Sixty outdoor robots a year need a door over their charging point, to keep off splashes and stones. The opening is a 240 × 80 mm window in a flat plate. Below it sits a friction hinge of 0.8 N m, with its pin 54 mm under the window's middle; its moving leaf lies on the door's outer face and has two holes for M4, 40 mm apart and 31 mm under that middle, with nuts behind. Inside, on a panel 12 mm behind the plate's outer face, a 52 mm wide socket sits at the middle and a 22 mm wide button 80 mm to one side; neither stands out past that face. A gloved hand opens the door, which must stay wherever it is left. The socket and button are sealed themselves; two data ports beside them only need keeping from direct splashes.

Since the socket and button are sealed, and the data ports need only a shield, the door only has to shed splashes. A flat sheet without gasket or latch will do: 5052-H32, 2 mm thick, laser-cut to 256 × 96 mm. It overlaps the window by 8 mm at each end, 9 mm below and 7 mm above.

It weighs 0.13 kg, with its centre 52 mm from the hinge's pin. Held level, it pulls with 0.07 N m against the hinge's 0.8, so it stays at any angle.

A handle would stick out, so a 30 mm finger hole opens it instead. The hole is 45 mm from the middle, between socket and button, where a fingertip has 14 mm of depth. A large fingertip is about 20 mm wide bare, and about 25 mm in a work glove, so a 20 mm hole would be 5 mm too tight for a glove. The hole's centre is 27 mm under the door's top edge, which leaves 12 mm of sheet above the hole, and it passes the socket's rim by 8 mm.

The two 4.5 mm hinge holes lie 9 mm above the window's lower edge, so their nuts sit inside the opening and the door still closes flat. Tumbling rounds the edges for hands, and powder coat protects them.

The part in CadQuery (millimetres):

```python
"""Hatch, from the middle of its lower edge, 49 mm under the window's middle: x runs toward the button, y up and z outward.

HATCH_FOOT and HINGE_MOVING are heights above the ground.
"""

import cadquery as cq

PANEL_T = 2
HATCH = (256, 96)
HATCH_FOOT = 183
HINGE_SCREW = 20
HINGE_MOVING = 201
FINGER_HOLE, FINGER_Y, FINGER_DROP = 30, 45, 27  # between socket and button, where a gloved fingertip goes 14 deep
BOTH = (-1, 1)
CLEAR = {3: 3.4, 4: 4.5, 5: 5.5, 6: 6.6, 8: 9, 10: 11}

result = (
    cq.Workplane("XY")
    .box(*HATCH, PANEL_T, centered=(True, False, False))
    .edges("|Z")
    .fillet(6)
    .cut(
        cq.Workplane("XY")
        .pushPoints([(s * HINGE_SCREW, HINGE_MOVING - HATCH_FOOT) for s in BOTH])
        .circle(CLEAR[4] / 2)
        .extrude(PANEL_T)
    )
    .cut(
        cq.Workplane("XY")
        .center(FINGER_Y, HATCH[1] - FINGER_DROP)
        .circle(FINGER_HOLE / 2)
        .extrude(PANEL_T)
    )
)
```
